Two slotted light sensors tell a controller that a sliding table is near either end of its 48 mm travel. One piece on the table must interrupt both.

Datum: the table's left side face, at mid-length and the top edge, with the table at its lower stop.
- Fixing: two M2.5 threads in that face at -13 and +9 mm along the travel, 3.5 mm down. The face is 7 mm high.
- Lower sensor: beam at -29.5. Its slot opens upwards 13 mm down, centred 15.3 mm out from the face.
- Upper sensor: beam at +74. Its slot opens towards the table 5 mm out, centred 7.5 mm down.
- Both slots are 5 mm wide and 8 deep; entry should be 4 to 6 mm.
- Each beam must be cut over the last 2.5 mm before its stop.
- A fixed block passes 1 mm inside the face's line, from 7.5 mm down.
- A fixed cover lies 3 mm above the top edge, from 0.5 mm out. Below -8 mm along the travel it curls down at an inside radius of 35 mm.
- A coupling 16 mm across turns under the piece's path, from 1.4 to 19.4 mm out. Its axis lies across the travel at +14 mm, 27 mm down.
- No load but its own weight. It must stop light and not reflect it. 25 a year.

One slot opens upwards and the other sideways, so the piece needs an upright vane and a flat blade. Both come from one strip of 1 mm DC01 steel, laser-cut and bent, then blackened against stray reflections. One piece also fixes the distance between the two edges that cut the beams; the trip points lie 43 mm apart, which is the 103.5 mm between the beams less the 60.5 mm between these edges, so the sensors' mounting counts as well.

The strip lies on the table's side, held by two M2.5 screws. Its lower end is bent to a Z: out at 9 mm depth, above the sensor, then down into the slot. The vane covers -32 to -22 mm, so it cuts the beam at -29.5 until the table has risen 2.5 mm. At the other end a single bend makes the flat blade. Its edge is at 28.5 mm and reaches the beam at 74 after 45.5 mm of travel.

Vane and blade are each 10 mm long and enter their slots by 5 mm. In a 5 mm slot, 1 mm sheet leaves 2 mm on either side for errors of bending and mounting. Elsewhere there is less room: the vane's tip passes 1 mm above the coupling, and at the lower stop the strip's top corner is 1.2 mm from the cover's curl, which is why the strip ends at -19 mm.

The model, in build123d:

```python
"""Flag. A strip on the table's side, with an upright vane for the lower sensor and a flat blade for the upper one.

The table's left side face is x = -8, and outwards is -x; y runs up the travel from mid-length, and z = 0 is the top edge.
"""

import math
from collections import namedtuple
from build123d import *

RIGHT = (1, 0, 0)
LEFT = (-1, 0, 0)
BACK = (0, 1, 0)
FRONT = (0, -1, 0)
DOWN = (0, 0, -1)
STANDING, HANGING = (Align.CENTER, Align.CENTER, Align.MIN), (Align.CENTER, Align.CENTER, Align.MAX)
PITCH = {2.5: 0.45, 3: 0.5, 4: 0.7, 5: 0.8, 6: 1, 16: 1, 20.32: 0.706, 25.4: 0.794}
CLEAR = {2.5: 2.9, 3: 3.4, 4: 4.5, 6: 6.6}
Holes = namedtuple("Holes", "kind d depth face at through seat sink", defaults=(False, None, 0))
TRAVEL = 48
SLIDE_X = 8
FRAME_T = 7
SPINE_W = 32
SPINE_LEFT = SLIDE_X - SPINE_W / 2
MOTOR_X = -41
BRACKET_T = 8
BRACKET_INSIDE = MOTOR_X + BRACKET_T
SENSOR_W = 13.4
LOWER_U, LOWER_TIP_N, UPPER_U, UPPER_TIP_X, UPPER_N = -29.5, -13, 74, -13, -7.5  # the lower fork stands, the upper one lies
TAB_T = 3
SENSOR_X = BRACKET_INSIDE + TAB_T + SENSOR_W / 2
FLAG_T, FLAG_R, FLAG_WEB_N, FLAG_DIP, FLAG_LEG_U, FLAG_WEB_U, FLAG_RELIEF, FLAG_BLADE = 1, 1, -9, 5, -19, -10, 4, 10
TRIP = 2.5  # each sensor trips so far before its stop; the parts' tolerances take 1.3 of it at most
FLAG_FROM, FLAG_TO, FLAG_TIP_X = LOWER_U - TRIP, UPPER_U + TRIP - TRAVEL, UPPER_TIP_X - FLAG_DIP
FLAG_TIP_N, FLAG_EDGE_N = LOWER_TIP_N - FLAG_DIP, UPPER_N + FLAG_T / 2 + FLAG_R
FRAME_FLAG_TAPS = Holes("tap", 2.5, 6, LEFT, [(SPINE_LEFT, u, -FRAME_T / 2) for u in (-13, 9)])


def profile(corners, plane=Plane.XY):
    """A sketch through corners (x, y, radius)."""
    with BuildSketch(plane) as sketch:
        Polygon(*[corner[:2] for corner in corners], align=None)
        for x, y, radius in corners:
            if radius:
                fillet(sketch.vertices().sort_by_distance((x, y, 0))[0], radius)
    return sketch.sketch


def facing(at, way):
    return Location(Plane(origin=at, z_dir=way))


def pilot(holes):
    """Diameter and depth of the drill that goes first."""
    if holes.kind == "drill":
        return holes.d, holes.depth
    d, more = (holes.d - PITCH[holes.d], 3 * PITCH[holes.d]) if holes.kind == "tap" else (holes.d - 0.2, 0.6)
    return round(d * 20) / 20, holes.depth + (0 if holes.through else more)


def drill(*sets, place=Location()):
    """Cuts sets of holes in the part that is being built."""
    for holes in sets:
        d, depth = pilot(holes)
        with Locations(*[place * facing(at, holes.face) for at in holes.at]):
            Cylinder(holes.d / 2, holes.depth, align=HANGING, mode=Mode.SUBTRACT)
            if not holes.through:
                Cylinder(d / 2, depth, align=HANGING, mode=Mode.SUBTRACT)
                with Locations(facing((0, 0, -depth), DOWN)):
                    Cone(d / 2, 0, d / 2 / math.tan(math.radians(70)), align=STANDING, mode=Mode.SUBTRACT)
            if holes.seat:
                Cylinder(holes.seat[0] / 2, holes.seat[1], align=HANGING, mode=Mode.SUBTRACT)
            if sink := holes.sink or (holes.kind == "ream") * (holes.d + 0.6):
                Cone(0, sink / 2, sink / 2, align=HANGING, mode=Mode.SUBTRACT)


def brick(x, y, z, mode=Mode.ADD):
    """A box between two values on each axis, in the part that is being built."""
    with Locations(Pos(*[(a + b) / 2 for a, b in (x, y, z)])):
        Box(*[abs(b - a) for a, b in (x, y, z)], mode=mode)


outer, inner, vane = SPINE_LEFT, SPINE_LEFT - FLAG_T, SENSOR_X - FLAG_T / 2
zed = [
    (outer, 0, 0), (inner, 0, 0), (inner, FLAG_WEB_N, FLAG_R), (vane, FLAG_WEB_N, FLAG_R + FLAG_T),
    (vane, FLAG_TIP_N, 0), (vane + FLAG_T, FLAG_TIP_N, 0), (vane + FLAG_T, FLAG_WEB_N - FLAG_T, FLAG_R), (outer, FLAG_WEB_N - FLAG_T, FLAG_R + FLAG_T)]
top, under = UPPER_N + FLAG_T / 2, UPPER_N - FLAG_T / 2
angle = [(outer, 0, 0), (inner, 0, 0), (inner, top, FLAG_R), (FLAG_TIP_X, top, 0), (FLAG_TIP_X, under, 0), (outer, under, FLAG_R + FLAG_T)]
with BuildPart() as flag:
    extrude(profile(zed, Plane.XZ.offset(-FLAG_FROM)), FLAG_WEB_U - FLAG_FROM, dir=BACK)
    brick((outer - FLAG_RELIEF, outer), (FLAG_FROM, FLAG_LEG_U), (FLAG_TIP_N, 0), Mode.SUBTRACT)
    brick((vane, vane + FLAG_T + FLAG_R), (FLAG_FROM + FLAG_BLADE, FLAG_WEB_U), (FLAG_TIP_N, 0), Mode.SUBTRACT)
    brick((inner, outer), (FLAG_WEB_U, FLAG_TO), (FLAG_EDGE_N, 0))
    extrude(profile(angle, Plane.XZ.offset(-FLAG_TO)), FLAG_BLADE, dir=FRONT)
    drill(Holes("drill", CLEAR[2.5], FLAG_T, RIGHT, FRAME_FLAG_TAPS.at, True))

result = flag.part
```
